This is the floor of a slope machine's chassis, carrying a 61 kg power unit, tanks and controls over two 40 mm rails at y ±155; millimetres count from the middle above the axle, x forward, y left. The engine takes M10 at x -250 and -100, y ±100, and M6 screws hold the oil tank (x -262, 150; y -241, -307), fuel tank (x -256, 146; y 245, 320), hood (x 45, 370; y ±124), battery (x -543, -317; y -200), valves (x 195, 315; y -205), tilt sensor (x 233, 297; y 205) and fuse (x -535, -475; y -100). Pipes pass down between x 105 and 325, within 85 of the middle, and hoses at (-420, -105) in a 44 mm grommet; M8 cap screws below, at x -122 and 32, y ±267 and ±333, are tightened from above; ten a year, outdoors.

Nearly everything on this part is a hole position, so it is one flat plate, laser-cut in S355 with all its holes in one setting, then tapped, welded to its rails and powder coated.

At 6 mm thick, the M6 threads are one diameter deep in the plate itself, and no nuts are needed underneath. The engine gets 11 mm clearance holes.

The plate is 490 mm wide and widens to 704 mm from x -320 to 160. The tank screws and the access holes need that width; the rest does not.

The access holes are 15 mm, which passes the 13 mm head of an M8 cap screw. One window, 255 x 184 mm with 20 mm corners, takes all the pipes, so they can be routed freely inside it.

The model, in CadQuery:

```python
"""Deck."""

import cadquery as cq

SIDES = (-1, 1)  # right, left
CLEAR = {3: 3.4, 5: 5.5, 6: 6.6, 8: 9, 10: 11, 12: 13.5, 14: 15.5}  # clearance holes, ISO 273 medium
BAR_Y = 300
BLOCK_BOLTS = 66
BLOCK_SINK_D = 15
BLOCK_XS = (-122, 32)
RAM_HOSES_AT = (-420, -105)
RAM_HOSES_HOLE = 44
DECK_T = 6
DECK_REAR = -565
NOSE_X = 410
DECK_HALF = 245
WING_HALF = 352
WING = (-320, 170)
ENGINE_BOLTS = [(x, y) for x in (-250, -100) for y in (-100, 100)]
OIL_X = -240
OIL_L = 368
OIL_Y = -219
OIL_BOLTS = [(x, OIL_Y - y) for x in (OIL_X - 22, OIL_X + OIL_L + 22) for y in (22, 88)]
FUEL_X = -240
FUEL_L = 370
FUEL_Y = 215
FUEL_BOLTS = [(x, FUEL_Y + y) for x in (FUEL_X - 16, FUEL_X + FUEL_L + 16) for y in (30, 105)]
BATTERY_AT = (-430, -200)
STRAP_BOLTS = 226
VALVE_AT, TILT_AT, FUSE_AT, FUSE_BOLTS = (255, -205), (265, 205), (-505, -100), 60
UNIT_BOLTS, TILT_BOLTS = [(-60, 0), (60, 0)], [(-32, 0), (32, 0)]
HOOD_Y = 100
HOOD_BOLTS = [(x, s * (HOOD_Y + 24)) for s in SIDES for x in (45, 370)]

BLOCK_SCREWS = [(x, s * BLOCK_BOLTS / 2) for x in BLOCK_XS for s in SIDES]
BATTERY_SCREWS = [(BATTERY_AT[0] + s * STRAP_BOLTS / 2, BATTERY_AT[1]) for s in SIDES]
FUSE_SCREWS = [(FUSE_AT[0] + s * FUSE_BOLTS / 2, FUSE_AT[1]) for s in SIDES]
UNIT_SCREWS = [(x + dx, y + dy) for (x, y), bolts in ((VALVE_AT, UNIT_BOLTS), (TILT_AT, TILT_BOLTS)) for dx, dy in bolts]

half = [(DECK_REAR, DECK_HALF), (WING[0] - 20, DECK_HALF), (WING[0], WING_HALF), (WING[1] - 10, WING_HALF), (WING[1] + 10, DECK_HALF), (NOSE_X, DECK_HALF)]
deck = (
    cq.Workplane("XY")
    .polyline([*half, *[(x, -y) for x, y in reversed(half)]])
    .close()
    .extrude(DECK_T)
    .edges("|Z and (not <X) and (not >X)")
    .fillet(10)
    .edges("|Z and <X")
    .fillet(15)
)

# hose window
window = (
    cq.Workplane("XY", origin=((90 + 345) / 2, 0, 0))
    .rect(345 - 90, 2 * (128 - 36))
    .extrude(DECK_T)
    .edges("|Z")
    .fillet(20)
)
deck = deck.cut(window)

deck = (
    deck.copyWorkplane(cq.Workplane("XY", origin=(0, 0, DECK_T)))
    .pushPoints(ENGINE_BOLTS)
    .hole(CLEAR[10])
    .pushPoints([RAM_HOSES_AT])
    .hole(RAM_HOSES_HOLE)
    # the guide blocks are screwed down through these, on their bars
    .pushPoints([(x, s * BAR_Y + y) for s in SIDES for x, y in BLOCK_SCREWS])
    .hole(BLOCK_SINK_D)
    .pushPoints([*OIL_BOLTS, *FUEL_BOLTS, *HOOD_BOLTS, *BATTERY_SCREWS, *UNIT_SCREWS, *FUSE_SCREWS])
    .hole(6)
)

result = deck
```
